A gear unit that drives a belt hangs with its shaft down from a horizontal steel plate, and needs a seat that can slide to set the belt's tension. Heights are below the plate's underside: the unit's mounting face must lie at 13 mm, and the belt pulley, 54 mm across, starts at 21 mm. The unit is 70 mm in diameter, with a pilot of 52 × 5 mm, a 20 mm shaft shoulder and four M5 threads on a 62 mm circle. The plate offers four M6 threads on 56 × 88 mm, the short side along the belt's pull. The unit stands up through a slot in the plate, 71 mm wide and 87 mm long; slot and threads share a centre, which lies 4 mm from the unit's working axis, towards slack. From the working position the seat moves 4 mm to tighten and 12 mm to slacken, pushed by a bolt on its side. The belt pulls with up to 970 N; 200 seats a year.

There are only 8 mm between the unit's face and the pulley, so the seat is a cup: walls 20 mm high reach up to the plate, and a 7 mm floor holds the unit, 1 mm clear of the pulley. No screw head may stand out over the pulley, so the four M5 screws are countersunk from underneath.

It's milled from a block of 6061, 88 × 106 mm, because at this volume a casting would need a pattern and machining as well. The recess is 71 mm wide and 13 mm deep. In its floor a 52 mm bore, 5.2 mm deep, centres the unit, and a 24 mm hole lets the shaft through.

Four slots, 6.6 mm wide, give 16 mm of travel for the M6 screws. At 5 kN a screw and a friction of 0.15 they hold 4 × 5,000 × 0.15 = 3,000 N, three times the belt's pull, so the pushing bolt only adjusts. Anodising protects the sliding face.

The part in build123d (millimetres):

```python
"""Reducer seat. Its underside is z = 0 and z points up, so the plate's underside is at z = 20; the belt pulls along x.
The heights from BASE_Z to GEAR_SEAT_Z are measured from the ground."""

from math import cos, radians, sin
from build123d import *

CORNERS = [(1, 1), (-1, 1), (-1, -1), (1, -1)]
CLEAR = {3: 3.4, 4: 4.5, 5: 5.5, 6: 6.6, 8: 9}
SINK = 2.24  # ISO 10642 head over thread diameter
LEAD_IN = 0.5
BASE_Z = 24
BASE_T = 8
FLOOR = BASE_Z + BASE_T
RAIL_H = 45
RAIL_TOP = FLOOR + RAIL_H  # the plate's underside, above the ground
PULLEY_Z = 26
BELT_W = 25
PULLEY_W = BELT_W + 5  # over the flanges; the motor's pulley has no hub, and its set screw lies between the teeth
LIFT_GEAR_D = 70
LIFT_PILOT = (52, 5)
LIFT_PCD = 62
LIFT_SHOULDER = (20, 8)
LIFT_GEAR_Z = PULLEY_Z + PULLEY_W + LIFT_SHOULDER[1]
GEAR_SEAT, GEAR_SEAT_R, GEAR_SEAT_FLOOR, GEAR_ROOM, SHAFT_ROOM, GEAR_SLOTS = (88, 106), 8, 7, LIFT_GEAR_D + 1, 24, (56, 88)
GEAR_SEAT_Z = LIFT_GEAR_Z - GEAR_SEAT_FLOOR
TAKE_UP, SLACK_OFF = 4, 12  # the reducer's travel; slacked off, the belt has 17 mm to spare and needs 12 to pass a flange
UP = (0, 0, 1)
REAR = (1, 0, 0)
CUT = Mode.SUBTRACT


def polar(r, angle, centre=(0, 0)):
    return centre[0] + r * cos(radians(angle)), centre[1] + r * sin(radians(angle))


def circle(pcd, count, start=0, centre=(0, 0)):
    return [polar(pcd / 2, start + 360 * k / count, centre) for k in range(count)]


def grid(along, across, centre=(0, 0)):
    return [(centre[0] + a * along / 2, centre[1] + b * across / 2) for a, b in CORNERS]


def at(point, way=UP, x_dir=None):
    """A place at point whose z points along way."""
    return Location(Plane(point, x_dir=x_dir or (REAR if abs(way[0]) < 0.5 else (0, 1, 0)), z_dir=way))


GEAR_TRAVEL = TAKE_UP + SLACK_OFF
GEAR_SCREWS = circle(LIFT_PCD, 4, 45)


def disc(d, z0, z1, spots=((0, 0),), mode=Mode.ADD):
    with Locations(*[(x, y, (z0 + z1) / 2) for x, y in spots]):
        Cylinder(d / 2, z1 - z0, mode=mode)


def sunk(m, start, way):
    """The countersink for an ISO 10642 head."""
    with Locations(at(start, way)):
        Cone(SINK * m / 2, m / 2, (SINK - 1) * m / 2, align=(Align.CENTER, Align.CENTER, Align.MIN), mode=CUT)


def rims(part, d):
    return part.edges().filter_by(GeomType.CIRCLE).filter_by(lambda edge: abs(2 * edge.radius - d) < 1e-3)


GEAR_SEAT_H, PILOT_FLOOR = RAIL_TOP - GEAR_SEAT_Z, GEAR_SEAT_FLOOR - LIFT_PILOT[1] - 0.2

with BuildPart() as part:
    with BuildSketch():
        RectangleRounded(*GEAR_SEAT, GEAR_SEAT_R)
        Circle(SHAFT_ROOM / 2, mode=CUT)
        with Locations(*grid(*GEAR_SLOTS)):
            SlotCenterToCenter(GEAR_TRAVEL, CLEAR[6], mode=CUT)
    extrude(amount=GEAR_SEAT_H)
    disc(GEAR_ROOM, GEAR_SEAT_FLOOR, GEAR_SEAT_H, mode=CUT)
    disc(LIFT_PILOT[0], PILOT_FLOOR, GEAR_SEAT_FLOOR, mode=CUT)
    chamfer(rims(part, LIFT_PILOT[0]).sort_by(Axis.Z)[-1], LEAD_IN)
    disc(CLEAR[5], 0, GEAR_SEAT_FLOOR, GEAR_SCREWS, CUT)
    for x, y in GEAR_SCREWS:
        sunk(5, (x, y, 0), UP)

result = part.part
```
